The controls of our cart live in a pull-out drawer, and this is its box without front and back. Datum: outer face of the front panel, underside, centre line.

- Front and back panels, each 2 mm thick, close the ends; 300 overall.
- Slides bolt to the outer sides, which must be 450 apart. M4 screws go in from inside at 60, 160 and 260 back, 79 up.
- A plate of electrical gear stands on four M4 standoffs, clinched into 7.1 mm holes at ±200 across, 70 and 270 back. The gear reaches 110 up and is wired from above.
- The cart's opening leaves 177 above the underside.

It holds about 10 kg, and somebody will lean on it when it's open. Twenty a year.

One folded sheet makes the floor and both sides, with no seams to weld along the corners. DC01 folds cleanly, and 2 mm is stiff enough at this size and thick enough to clinch the standoffs.

The length is 296 mm, which leaves 2 mm at each end for the panels. Sides of 145 mm leave 35 mm over the gear for wires, and 32 mm under the opening's top edge.

The top stays open for wiring, so each side is folded inward into a 15 mm lip. It stiffens the edge somebody leans on and leaves 420 mm of access. The lips are folded first, then the sides, and their edges are broken because hands reach past them. Bends have a 2 mm inside radius. Slide holes are 4.5 mm. The drawer is powder-coated after its ends are welded on.

The model, in build123d:

```python
"""Drawer body."""

from build123d import *

WALL_H = 340
EDGE_BREAK = 0.5  # chamfer on the cut edges that a hand meets
DRAWER_W, DRAWER_H, DRAWER_L, DRAWER_T, DRAWER_LIP, DRAWER_Z = 450, 145, 300, 2, 15, 137
SLIDE_Z = 216
SLIDE_SET = 10
SLIDE_HOLES = (50, 150, 250)
MOUNT_Y = 170
CLEAR = {3: 3.4, 4: 4.5, 5: 5.5, 6: 6.6, 8: 9, 10: 11, 12: 13.5, 16: 17.5, 20: 22}
STANDOFF_D = {3: 4.2, 4: 7.1}
CUT = Mode.SUBTRACT


def four(x, y):
    return [(-x, -y), (x, -y), (-x, y), (x, y)]


def shifted(points, x=0, y=0):
    return [(u + x, v + y) for u, v in points]


MOUNT_HOLES = shifted(four(200, 100), 0, MOUNT_Y)


def holes(points, d):
    with Locations(*points):
        Hole(d / 2, depth=WALL_H)


def edges_at(piece, *heights):
    return ShapeList(edge for z in heights for edge in piece.edges().filter_by_position(Axis.Z, z - 0.01, z + 0.01))


with BuildPart() as body:
    with BuildSketch(Plane.XZ.offset(-DRAWER_T)):
        with Locations((0, DRAWER_H / 2)):
            RectangleRounded(DRAWER_W, DRAWER_H, 2 * DRAWER_T)
            RectangleRounded(DRAWER_W - 2 * DRAWER_T, DRAWER_H - 2 * DRAWER_T, DRAWER_T, mode=CUT)
        with Locations((0, DRAWER_H)):
            Rectangle(DRAWER_W - 2 * DRAWER_LIP, 4 * DRAWER_T, mode=CUT)
    extrude(amount=2 * DRAWER_T - DRAWER_L)
    lips = edges_at(body, DRAWER_H - DRAWER_T, DRAWER_H).filter_by(Axis.Y)
    chamfer(lips.filter_by(lambda edge: abs(edge.center().X) < DRAWER_W / 2 - DRAWER_LIP + EDGE_BREAK), EDGE_BREAK)
    holes(MOUNT_HOLES, STANDOFF_D[4])
    with Locations(*[Plane((0, SLIDE_SET + s, SLIDE_Z - DRAWER_Z), z_dir=(1, 0, 0)) for s in SLIDE_HOLES]):
        Hole(CLEAR[4] / 2)

result = body.part
```
